Inside a robot joint, this part holds the motor's stator and the rotor shaft's rear bearing, and leads heat to the housing. z = 0 is the face of the gear's cover, against which it is clamped.

- Stator: 115 × 55 mm, z 9.5 to 64.5; windings 6.5 mm beyond each end. Air gap to the rotor: 0.6 mm.
- Bearing 50 × 65 × 7 at z 71, with a 2 mm wave washer behind it.
- Housing bore: 170.04 mm up to z 25, wider beyond.
- The gear's cover holds the shaft's front bearing. Its spigot, 114.95 mm across and 2 mm high, goes into the mouth of the stator's seat and centres this part.
- The gear has four M4 threads on a 150 mm circle, at the diagonals. Sixteen 13 mm screw heads on the same circle, spaced from 11.25°, rise to z 5.
- Behind: a 96 mm brake with three screws on an 88 mm circle, a circuit board on posts, and a block that brings the board's heat down to this part.

Three motor leads and a sensor wire must pass to the back. Motor torque is 9 N m. 400 a year.

With an air gap of 0.6 mm, stator and bearing must share one axis. So both seats are in one turned cup and are cut in one chucking.

It is 6061-T6, which conducts heat well. At the front a land of 169.9 mm, 25 mm long, lies in the housing's bore with heat paste in the 0.07 mm gap. Behind it the cup narrows to 133 mm, with a 9 mm wall round the stator.

The stator stops at a shoulder at z 64.5. The 9 mm back wall holds the bearing and has a 1.5 mm lip for the wave washer.

Four M4 screws tie the land to the gear, and sixteen 14 mm holes clear the screw heads. The back is tapped for the brake (M4), and for posts and a heat block (M3). Three 8.5 mm holes each pass a motor lead with its lug, and a 4.8 mm hole passes the sensor's wire.

CAD program (build123d, mm):

```python
"""Large carrier. z = 0 is the gear's seat in the housing; the brief's z = 0, the face of the gear's cover, lies at z = 50 here."""

from math import cos, radians, sin, sqrt
from types import SimpleNamespace as Sizes
from build123d import *

PITCH = {2: 0.4, 2.5: 0.45, 3: 0.5, 4: 0.7, 5: 0.8, 6: 1, 8: 1.25, 10: 1.5, 12: 1.75, 16: 2}
CORE = {2.5: 2.05, 3: 2.5, 4: 3.3, 5: 4.2, 6: 5, 8: 6.8, 10: 8.5, 12: 10.2, 16: 14}
CLEAR = {2.5: 2.9, 3: 3.4, 4: 4.5, 5: 5.5, 6: 6.6, 8: 9, 10: 11, 12: 13.5, 16: 17.5}


def joint_size(**sizes):
    """The stack of a joint along its axis, from the reducer's seat (0) toward the cap."""
    s = Sizes(**sizes)
    s.foot = -s.flange_t - 2
    s.teeth1 = s.foot + s.cup
    s.teeth0 = s.teeth1 - s.teeth
    s.cover = s.teeth1 + (COVER_REGISTER if s.unit else 0)
    s.nose0 = s.front - s.nose_l
    s.stack0 = s.back + 3 + s.overhang
    s.stack1 = s.stack0 + s.stack
    s.wall0 = s.stack1 + s.overhang + 1.5
    s.wall1 = s.wall0 + BEARING_W + 2
    s.rear = s.wall1 - BEARING_LIP - WAVE_H - BEARING_W
    s.tie_z = s.wall1 - s.tie_sunk if s.unit else s.seat
    s.brake1 = s.wall1 + s.brake_t
    s.shaft1 = s.brake1 + 4
    s.board = s.wall1 + s.standoff
    return s


BEARING_W = 7
BEARING_LIP = 1.5
WAVE_H = 2
COVER_REGISTER = 2
HEAD_WAY = 14
BRAKE_ANGLES = (30, 150, 270)
SENSOR_ANGLE = 255
HEAT_BLOCK = (94, 15)
HEAT_BLOCK_Y = 38.5
HEAT_BLOCK_FOOT = 9
BIG_MOTOR = dict(kit="Large", stator_d=115, gap_d=87, rotor_bore=72, overhang=6.5, slots=24, poles=28, carrier_d=133, post_pcd=124, tie_m=4, journal=50, bearing_d=65, nose_d=49, flats=46, nose_l=14,
                 shaft_bore=36, tube_d=32, tube_end=30, tube_bore=26, tube_bearing=(42, 7), brake_d=96, brake_t=17, brake_pcd=88, brake_m=4, ring_seat=45, ring_d=58, lead_r=51, lead_hole=8.5, lead_d=5,
                 standoff=28, posts=(0, 215, 305), board_d=134, board_hole=40, board_flat=58, board_side=58.5, phase_x=(-26, 0, 26), phase_y=52, phase_m=4, tie_x=24, drop_r=70.8, boss=84, retainer=(84, 75, 6, 8),
                 inward={"plus": (50, -17, 5), "minus": (50, -3.5, 4), "fused": (41, -29.5, 3), "bus": (48, 11.5, 0)}, outward={"plus": (-36, -17, 5), "minus": (-36, -3.5, 4), "bus": (-37, 11.5, 0)})
LARGE = joint_size(name="Large", ratio=160, unit=False, cup=63, teeth=22, flex_d=127, flex_boss=80, body_d=170, register=134, front=49, back=50,
                   flange_d=176, flange_t=14, flange_pcd=150, flange_n=16, flange_m=8, flange_l=55, roller=10, track=-24, out=36, out_d=146, out_pcd=90, out_n=12, out_m=10, out_l=25, pilot=64, dowel=(6, 14),
                   stack=55, tie_pcd=150, tie_angles=(45, 135, 225, 315), tie_l=35, barrel=196, wall=8, seat=75, rim_d=172, rim=16, cap_h=14, cap_pcd=181, cap_m=4, cap_l=16, flutes=8, **BIG_MOTOR)
DOWN = (Align.CENTER, Align.CENTER, Align.MAX)


def circle(d, angles, z=0, turn=Location()):
    """Places on a bolt circle; angles may be a count."""
    angles = [360 * k / angles for k in range(angles)] if isinstance(angles, int) else angles
    return [Pos(d / 2 * cos(radians(a)), d / 2 * sin(radians(a)), z) * turn for a in angles]


def outline(points, plane=Plane.XY):
    """A closed sketch. A third number at a corner is its chamfer, or its radius if negative."""
    with BuildSketch() as sketch:
        Polygon(*[p[:2] for p in points], align=None)
        for u, v, size in [p for p in points if len(p) > 2 and p[2]]:
            corner = sketch.vertices().sort_by_distance((u, v, 0))[0]
            chamfer(corner, size) if size > 0 else fillet(corner, -size)
    face = sketch.sketch.face()
    return plane * (face if face.normal_at().Z > 0 else -face)


def section(*points):
    """The half section of a round piece, as (diameter, z) with chamfers and radii as in an outline."""
    return outline([(p[0] / 2, *p[1:]) for p in points], Plane.XZ)


def drill(d, depth, places):
    with Locations(*places):
        Cylinder(d / 2, depth, align=DOWN, mode=Mode.SUBTRACT)


def tap(m, depth, places, blind=True):
    drill(m, depth, places)
    if blind:
        drill(CORE[m], depth + 2 * PITCH[m], places)


def flange_holes(s, z, turn=Location()):
    return circle(s.flange_pcd, [180 / s.flange_n + 360 * k / s.flange_n for k in range(s.flange_n)], z, turn)


def tie_holes(s, z):
    return circle(s.tie_pcd, s.tie_angles, z)


TIE_SPOT_FACE = 12


def wave_bore(s):
    return s.bearing_d - 7


def phase_holes(s, z):
    return [Pos(x, sqrt(s.lead_r ** 2 - x ** 2), z) for x in s.phase_x]


def heat_block_feet(z):
    return [Pos(side * (HEAT_BLOCK[0] - HEAT_BLOCK_FOOT) / 2, HEAT_BLOCK_Y, z) for side in (-1, 1)]


SENSOR_HOLE = 4.8
s = LARGE

land = s.body_d - 0.1 if s.seat > s.back else s.carrier_d
outside = [(land, s.seat, 0.5), (s.carrier_d, s.seat), (s.carrier_d, s.wall1, 0.5)] if land > s.carrier_d else [(land, s.wall1, 0.5)]
with BuildPart() as cup:
    revolve(section((s.stator_d, s.back, 0.5), (land, s.back, 0.5), *outside, (wave_bore(s), s.wall1), (wave_bore(s), s.wall1 - BEARING_LIP), (s.bearing_d, s.wall1 - BEARING_LIP),
                    (s.bearing_d, s.wall0, 0.5), (s.stator_d - 4, s.wall0), (s.stator_d - 4, s.stack1), (s.stator_d, s.stack1)), Axis.Z)
    drill(CLEAR[s.tie_m], s.tie_z - s.back, tie_holes(s, s.tie_z))
    if not s.unit:
        drill(HEAD_WAY, s.seat - s.back, flange_holes(s, s.seat))
    elif s.tie_sunk:
        drill(TIE_SPOT_FACE, s.tie_sunk, tie_holes(s, s.wall1))
    tap(3, 7, circle(s.post_pcd, s.posts, s.wall1) + heat_block_feet(s.wall1) * (s.kit == "Large"))
    tap(s.brake_m, s.wall1 - s.wall0, circle(s.brake_pcd, BRAKE_ANGLES, s.wall1), blind=False)
    drill(s.lead_hole, s.wall1 - s.wall0, phase_holes(s, s.wall1))  # each passes one lead with its ring lug
    drill(SENSOR_HOLE, s.wall1 - s.wall0, circle(2 * s.lead_r, [SENSOR_ANGLE], s.wall1))

result = cup.part
```
